- The fixed housing of a camera turret's pan axis: it holds two bearings and a motor's stator in line.
- Datum: z up from the turret's tilt axis.
- It hangs from a plate whose underside is at z = 130, by four M3 screws on a 28 mm radius.
- Bearings: two of 30 × 42 × 7 mm, stacked from z = 93 to 107. A shaft hangs in them, so its weight pulls their outer rings down. A circlip on the shaft needs 4 mm above them.
- Stator: 50 mm across, 10 mm high, from z = 111, bonded in. An encoder's reader, 48 mm across, sits above it.
- Below, turning screw heads reach up to z = 88.7. The shaft's collar under the bearings is 33 mm across.
- A rubber ring of 67 mm bore surrounds the housing, which sways by 1.3 mm in flight.
- Load: about 55 N downward at 3 g.
- 40 a year.

The motor's air gap depends on stator and bearings sharing one axis. Both seats are therefore bored in one chucking, from 6061 tube.

The bore steps down from the top: 50.04 mm for the stator, 42.04 mm for the bearings, then a 39 mm lip. The 0.04 mm is room for the glue. The lip, 3 mm thick, carries the outer rings, so the turret's weight rests on metal and not on the bond. It also clears the shaft's 33 mm collar.

The outside is a plain 62 mm. That leaves 2.5 mm to the rubber ring, nearly twice the sway in flight, and a wall of 6 mm round the stator. The M3 threads sit in the middle of that wall, 8 mm long.

The housing ends at z = 90, just over 1 mm above the turning screws. It is anodised with its seats and threads masked.

The part in CadQuery (millimetres):

```python
"""Pan housing. ."""

import cadquery as cq

SEAT_PLAY = 0.04
THICK_PLY = 6
PITCH = {3: 0.5, 4: 0.7, 5: 0.8, 6: 1.0}
DECK_Z = 285
DAMPER_H = 15
SHELF_Z = DECK_Z + THICK_PLY + DAMPER_H
PILLAR_H = 15  # the turret's dampers stand on pillars
TURRET_PLATE_Z = SHELF_Z + PILLAR_H
TURRET_Z = 191
PAN_BEARING, PAN_BEARING_Z, PAN_MOTOR, PAN_MOTOR_Z = (30, 42, 7), 93, (26, 50, 10), 111
HOUSING_D = 62
HOUSING_Z = 90
HOUSING_SCREWS = 28
HOUSING_TOP = TURRET_PLATE_Z - TURRET_Z

HOUSING_OUTSIDE = [(HOUSING_D / 2 - 0.5, HOUSING_TOP), (HOUSING_D / 2, HOUSING_TOP - 0.5), (HOUSING_D / 2, HOUSING_Z)]
STATOR_SEAT_R, BEARING_SEAT_R = ((d + SEAT_PLAY) / 2 for d in (PAN_MOTOR[1], PAN_BEARING[1]))
HOUSING_INSIDE = [(STATOR_SEAT_R + 0.5, HOUSING_TOP), (STATOR_SEAT_R, HOUSING_TOP - 0.5), (STATOR_SEAT_R, PAN_MOTOR_Z), (BEARING_SEAT_R + 0.5, PAN_MOTOR_Z),
                  (BEARING_SEAT_R, PAN_MOTOR_Z - 0.5), (BEARING_SEAT_R, PAN_BEARING_Z), (19.5, PAN_BEARING_Z), (19.5, HOUSING_Z)]

housing = (
    cq.Workplane("XZ")
    .polyline(HOUSING_OUTSIDE + HOUSING_INSIDE[::-1])
    .close()
    .revolve(360, (0, 0, 0), (0, 1, 0))
)

# Tapped holes, with their core drilled on past the thread.
result = (
    housing
    .faces(">Z").workplane(origin=(0, 0, HOUSING_TOP))
    .polarArray(HOUSING_SCREWS, 45, 360, 4)
    .hole(3, 8)
    .faces(">Z").workplane(origin=(0, 0, HOUSING_TOP))
    .polarArray(HOUSING_SCREWS, 45, 360, 4)
    .hole(3 - PITCH[3], 11)
)
```
